Lid for a 1U rack supply with high voltage inside.
- Datum: underside of the case, middle of its rear edge; x across, y forward, z up.
- The case is 425 mm wide. Its front and rear lips have their top faces at z 42.2 mm, with M3 threads at x 0 and ±150, y 10 and 445.
- Its side walls have M3 threads at y 30, 227.5 and 425, z 32.5, and end at z 40.5.
- A front panel wider than the case starts at y 455.
- A safety switch has its roller at x 206, y 95.5. The closed lid must hold the roller's top at z 42.2.
- The rack allows 44.45 mm of height and 450 mm of width, screw heads included.
- Comes off only with a tool. Clean air, handled in service.
- 500 a year.

Only 2.25 mm lies between the lips and the rack's limit, so the top must be thin sheet with flush screws. I use 1.5 mm 5052-H32, laser-cut, bent to a shallow U and powder-coated. The top face comes to z 43.7, and the flat underside holds the switch roller where it should be.

The inside is 425.6 mm wide, 0.3 mm clear of the case on each side. The skirts are 18 mm deep and end 6.8 mm below the side screws, which leaves sound metal round the holes. The length is 454.5 mm, so the lid stops 0.5 mm short of the front panel.

The six top holes are countersunk to 6.3 mm at 90°. With a 4.2 mm through hole the countersink is 1.05 mm deep and leaves a 0.45 mm land, not a knife edge. These screws locate the lid, so the skirt holes are 4 mm and let the M3 side screws shift 0.5 mm. The outer cut edges are broken by 0.2 mm for the hands.

Powder-coated all over, the lid would have no sure contact with the earthed case, and a fault inside could put high voltage on it. So a strip 20 mm wide on the underside along the front and rear edges is masked before coating, and bare metal is screwed down on the bare aluminium lips.

The part in FreeCAD (millimetres):

```python
"""Cover."""

import FreeCAD as App
import Part
from FreeCAD import Vector

WIDTH, DEPTH, HEIGHT = 425, 455, 43.7
SHEET, BEND_R = 1.5, 1.5
EDGE_BREAK = 0.2  # brushed onto the cut edges that a hand meets
OUTER_R = BEND_R + SHEET
SKIRT, SKIRT_HOLE, COVER_W, COVER_L = 18, 4, WIDTH + 2 * SHEET + 0.6, DEPTH - 0.5
LIP_SCREWS_X, LIP_SCREW_IN = (-150, 0, 150), 10
SIDE_SCREWS_Y, SIDE_SCREW_Z = (30, DEPTH / 2, DEPTH - 30), 32.5
SINK_HOLE, SINK_D = 4.2, 6.3  # takes an ISO 7046 M3 head flush, and leaves a land in the sheet
LIP_SCREWS = [(x, y) for y in (LIP_SCREW_IN, DEPTH - LIP_SCREW_IN) for x in LIP_SCREWS_X]


def side_screws(width):
    """Screw places on both sides of a body of this width, each with its outward direction."""
    return [(Vector(s * width / 2, y, SIDE_SCREW_Z), Vector(s, 0, 0)) for s in (-1, 1) for y in SIDE_SCREWS_Y]


def rounded_block(width, length, height, top, radius):
    """Block below the height top, with its two long top edges rounded."""
    block = Part.makeBox(width, length, height, Vector(-width / 2, 0, top - height))
    edges = [e for e in block.Edges if e.CenterOfMass.z > top - 0.01 and abs(e.CenterOfMass.x) > width / 4]
    return block.makeFillet(radius, edges)


def channel(width, height, length, top):
    """Sheet bent to a U that opens downward, with its outside at the height top."""
    outer = rounded_block(width, length, height, top, OUTER_R)
    inner = rounded_block(width - 2 * SHEET, length, height, top - SHEET, BEND_R)
    return outer.cut(inner)


def cut_edges(sheet):
    """Both edges of the narrow cut faces round a bent sheet."""
    rim = [face for face in sheet.Faces if face.Area < SHEET * face.OuterWire.Length / 2]
    return [edge for face in rim for edge in face.Edges if edge.Length > SHEET + EDGE_BREAK]


# Powder-coated, except 20 mm of the underside along the front and rear edges: masked, to earth the lid on the lips
cover = channel(COVER_W, SKIRT, COVER_L, HEIGHT)
cover = cover.makeChamfer(EDGE_BREAK, cut_edges(cover))

holes = []
sink_depth = (SINK_D - SINK_HOLE) / 2  # 90 degree countersink
for x, y in LIP_SCREWS:
    holes.append(Part.makeCylinder(SINK_HOLE / 2, 2 * SHEET, Vector(x, y, HEIGHT - 2 * SHEET)))
    holes.append(Part.makeCone(SINK_HOLE / 2, SINK_D / 2, sink_depth, Vector(x, y, HEIGHT - sink_depth)))
for place, outward in side_screws(COVER_W):
    holes.append(Part.makeCylinder(SKIRT_HOLE / 2, 3 * SHEET, place + outward * SHEET, outward * -1))
cover = cover.cut(holes)

result = cover
Part.show(result)
```
